This gear sits on a servomotor and drives the first wheel of a robot's wrist. Distances are from the motor's mounting face, in mm.

- Motor shaft: 28 across, from a shoulder at 4 to its end at 50; key 8 wide, 3 proud; M10 centre thread, 22 deep. The motor's bearings must not take any pressing force.
- Driven wheel: 88 teeth, module 2.5, 20°, teeth from 56 to 78; its axis is 170 away.
- From 26 to 48 another wheel, 225 across and with the same teeth as the driven one, turns on that same axis. It is in place before the motor.
- Motor and gear go in together through a hole of 130.
- 32 N m for good, 60 at peak, 3,000 rpm, in oil.

1,500 are needed a year.

A centre distance of 170 with 88 teeth of module 2.5 leaves 2 × 170 / 2.5 − 88 = 48 teeth. Their tips lie on 125 mm and pass the 130 hole. On the way in they overlap the other wheel's tips by 62.5 + 112.5 − 170 = 5 mm, so that wheel is turned until they slide through its gaps.

The teeth start 6 mm beyond the shaft's end, because the other wheel occupies the space before them. A hub of 50 reaches back past that wheel to the shaft's shoulder; it clears the wheel's tips by 170 − 112.5 − 25 = 32.5 mm.

The bore of 28.02 slides on by hand. A recess of 38 is sunk through the toothed end down to 51, one millimetre past the shaft. A washer lies on its floor, and an M10 screw clamps the gear to the shoulder, so nothing is pressed on. The key carries the torque.

At peak a tooth carries 60 / 0.06 = 1 kN and bends with about 44 MPa; wear decides, at 19 m/s. So it is 16MnCr5: turned, hobbed, broached, case-hardened, ground in the bore and honed on its flanks.

CAD program (build123d, mm):

```python
"""A4 pinion. The motor's mounting face is at z = -360, and its shaft points toward +z."""

import math
from collections import namedtuple
from build123d import *

LEAD_IN = 0.8
PLAY = 0.04
TUBE_KEY = (8, 7, 28, 4)
Motor = namedtuple("Motor", "square length spigot pcd screw flange shaft shaft_l key socket_z")
WRIST_MOTOR = Motor(155, 320, 130, 165, 10, 12, 28, 50, 8, 208)
FOREARM_REAR = -340
MOTOR_PLATE = (284, 524, 20)
MODULE = 2.5
PINION_TEETH = 48
GEAR_W = 22
BACKLASH = 0.15
A4_WHEEL_X = -304


def top(z, x=0, y=0):
    return Plane((x, y, z), (1, 0, 0), (0, 0, 1))


def polar(r, angle):
    return r * math.cos(math.radians(angle)), r * math.sin(math.radians(angle))


CHAMFER = "chamfer"


def outline(points, on=Plane.XY):
    """A sketch through corners (u, v), or (u, v, radius) where they are round."""
    with BuildSketch(on) as sketch:
        with BuildLine():
            Polyline(*[p[:2] for p in points], close=True)
        make_face()
        for u, v, radius in (p for p in points if len(p) == 3):
            fillet(sketch.vertices().sort_by_distance((u, v, 0))[0], radius)
    return sketch.sketch


def turn(points, on=Plane.XY, mode=Mode.ADD):
    """Revolves a half section (r, z) about the face's normal."""
    revolve(outline(broken(points), Plane(on.origin, on.x_dir, -on.y_dir)), Axis(on.origin, on.z_dir), mode=mode)


def keyway_reach(key, d):
    return d / 2 + key[1] - key[3] + 0.3


def keyway(key, d, start, end, angle=0):
    with Locations(Location((0, 0, start), (0, 0, angle))):
        Box(keyway_reach(key, d), key[0], end - start, align=(Align.MIN, Align.CENTER, Align.MIN), mode=Mode.SUBTRACT)


def broken(points, size=LEAD_IN):
    """A half section whose corners marked CHAMFER are broken."""
    out = []
    for before, point, after in zip(points[-1:] + points[:-1], points, points[1:] + points[:1]):
        if point[2:] == (CHAMFER,):
            out += [tuple(Vector(point[:2]) + (Vector(other[:2]) - Vector(point[:2])).normalized() * size)[:2] for other in (before, after)]
        else:
            out.append(point)
    return out


def flank(module, teeth, r, thinned=BACKLASH):
    """The point of an involute flank of 20 degrees at radius r, for a tooth that lies on +x."""
    pitch_r = module * teeth / 2
    involute = lambda radius: math.tan(a := math.acos(min(1, pitch_r * math.cos(math.radians(20)) / radius))) - a
    return polar(r, math.degrees((math.pi * module / 2 - thinned) / (2 * pitch_r) + involute(pitch_r) - involute(r)))


def tip_r(teeth):
    return MODULE * (teeth / 2 + 1)


def between_flanks(side):
    """A flank of three points and its mirror image about x."""
    other = [(p.X, -p.Y) for p in side]
    with BuildSketch() as gap:
        with BuildLine():
            ThreePointArc(*side)
            Line(side[2], other[2])
            ThreePointArc(*other[::-1])
            Line(other[0], side[0])
        make_face()
    return gap.sketch


def cut_gaps(side, teeth, angle, start, end):
    gap = between_flanks(side)
    with BuildSketch(top(start)) as gaps:
        with PolarLocations(0, teeth, angle):
            add(gap)
    extrude(gaps.sketch, end - start, (0, 0, 1), mode=Mode.SUBTRACT)


def cut_teeth(teeth, z):
    r = MODULE * teeth / 2
    side = [Vector(flank(MODULE, teeth, radius)).rotate(Axis.Z, -180 / teeth) for radius in (r - 1.25 * MODULE, r, r + MODULE + 0.2)]
    cut_gaps(side, teeth, 180 / teeth, z, z + GEAR_W)


def rim(teeth, z):
    return [(tip_r(teeth), z), (tip_r(teeth), z + GEAR_W)]


PINION_X, PINION_BORE, PINION_HUB = FOREARM_REAR - MOTOR_PLATE[2] + 4, WRIST_MOTOR.shaft + PLAY / 2, 50
PINION_RECESS = 38
PINION_SEAT = FOREARM_REAR - MOTOR_PLATE[2] + WRIST_MOTOR.shaft_l + 1  # the washer stays clear of the shaft's end


def pinion(x, step):
    """Its teeth begin at x; within the diameter step, its face is sunk or raised to the washer's seat."""
    r, hub = PINION_BORE / 2, PINION_HUB / 2
    turn([(r, PINION_X, CHAMFER), (hub, PINION_X, CHAMFER), (hub, x), *rim(PINION_TEETH, x), (step / 2, x + GEAR_W), (step / 2, PINION_SEAT), (r, PINION_SEAT)])
    cut_teeth(PINION_TEETH, x)
    keyway(TUBE_KEY, WRIST_MOTOR.shaft, PINION_X, PINION_SEAT)


with BuildPart() as gear:
    pinion(A4_WHEEL_X, PINION_RECESS)

result = gear.part
```
